A robot's head, about 2 kg, turns 45 degrees each way on this spindle, and its leads run down through the middle. Heights are from the plate on which the bearing housing stands. Two 6805 bearings (25 x 37 x 7) sit at 0 to 7 and 22 to 29 mm; above them the housing narrows to a 33 mm bore and ends at 39 mm. A toothed pulley of 25 mm bore hangs below, down to -21 mm. The head's plate rests at 95 mm, with four 4.5 mm holes on a 29 mm circle, the first 45 degrees off straight back, and its cable bush reaches 3 mm down into the spindle, 16.8 mm across. Two 5 mm pins stand 8 mm out of the housing's top, at 22 mm radius and 63 degrees either side of straight back; the spindle has to stop against them. Peak torque is 2 N m. 40 a year.

I turn it from 6061-T6, 117 mm long, and drill it through at 18 mm, which clears the cable bush by 0.6 mm all round and leaves a 3.5 mm wall at the bearings.

The lower part is 25 mm for both bearings and the pulley. A step to 28 mm rests on the upper bearing's inner ring and carries the head's weight, while staying clear of the 33 mm bore round it. From 1 mm above the housing the spindle grows to 38 mm. That gives the four M4 threads on the 29 mm circle metal on both sides, 3.5 mm towards the bore and 2.5 mm outside.

For the end stop, a 5 mm hole at the back takes a cross pin, 44.5 mm above the plate and so level with the housing's pins. The pins touch at 50 degrees, 5 past the working range. At 22 mm radius, 2 N m is only 91 N on the pin.

The model, in FreeCAD:

```python
"""Neck spindle. It is drawn with its lower end on z = 0, 22 mm below the plate on which the housing stands; +y is the back.
NECK_PLATE_Z (the plate's underside), SPINDLE_Z and SPINDLE_TOP are heights above the floor."""

import FreeCAD as App
import Part
from FreeCAD import Vector

BACK = Vector(0, 1, 0)
UP = Vector(0, 0, 1)
PITCH = {2: 0.4, 3: 0.5, 4: 0.7, 5: 0.8, 6: 1.0}  # ISO 261 coarse threads
LEAD_IN = 0.5
NECK_BEARING = (25, 37, 7, 28.8)
SHEET = 3
NECK_PLATE_Z = 1238
HOUSING_H = 39
HOUSING_LIP = 10
SPINDLE_Z, SPINDLE_TOP, SPINDLE_D, SPINDLE_BORE, SPINDLE_NECK_D, SPINDLE_THREAD, SPINDLE_PCD = 1219, 1336, 28, 18, 38, 9, 29
PIN_D = 5
PAN_PIN_UP = 5.5


def round_about(at, pcd):
    """Four places on a pitch circle, at 45 degrees."""
    return [at + App.Rotation(UP, 45 + 90 * k).multVec(Vector(pcd / 2, 0, 0)) for k in range(4)]


NECK_PLATE_TOP = NECK_PLATE_Z + SHEET
HOUSING_TOP = NECK_PLATE_TOP + HOUSING_H


def tapped(places, d, depth):
    """Blind tapped holes: the thread, then the tap drill three pitches further, and its point."""
    core, end = d - PITCH[d], depth + 3 * PITCH[d]
    thread = Part.makeCylinder(d / 2, depth + 1, Vector(0, 0, -depth))
    drill = Part.makeCylinder(core / 2, end + 1, Vector(0, 0, -end))
    point = Part.makeCone(core / 2, 0, 0.3 * core, Vector(0, 0, -end), -UP)
    tool = thread.fuse(drill).fuse(point).removeSplitter()
    return [tool.translated(place) for place in places]


def rims(part, *which):
    """The circular edges about z with these diameters and heights."""
    return [edge for edge in part.Edges
            if isinstance(edge.Curve, Part.Circle)
            and any(abs(2 * edge.Curve.Radius - d) < 0.01 and (edge.Curve.Center - Vector(0, 0, z)).Length < 0.01 for d, z in which)]


shoulder, length = HOUSING_TOP - HOUSING_LIP - SPINDLE_Z, SPINDLE_TOP - SPINDLE_Z
neck = HOUSING_TOP + 1 - SPINDLE_Z

spindle = Part.makeCylinder(NECK_BEARING[0] / 2, shoulder)
for d, z0, z1 in ((SPINDLE_D, shoulder, length), (SPINDLE_NECK_D, neck, length)):
    spindle = spindle.fuse(Part.makeCylinder(d / 2, z1 - z0, Vector(0, 0, z0)))
spindle = spindle.removeSplitter()
spindle = spindle.cut(Part.makeCylinder(SPINDLE_BORE / 2, length + 2, Vector(0, 0, -1))).removeSplitter()
spindle = spindle.makeChamfer(LEAD_IN, rims(spindle, (NECK_BEARING[0], 0), (SPINDLE_BORE, 0), (SPINDLE_BORE, length), (SPINDLE_NECK_D, length), (SPINDLE_NECK_D, neck)))

for hole in tapped(round_about(Vector(0, 0, length), SPINDLE_PCD), 4, SPINDLE_THREAD):
    spindle = spindle.cut(hole)

# the cross pin, out from the wall of the bore
pan_pin = Vector(0, SPINDLE_BORE / 2 - 1, HOUSING_TOP + PAN_PIN_UP - SPINDLE_Z)
spindle = spindle.cut(Part.makeCylinder(PIN_D / 2, SPINDLE_NECK_D / 2 + 1, pan_pin, BACK))

result = spindle.removeSplitter()
Part.show(result)
```
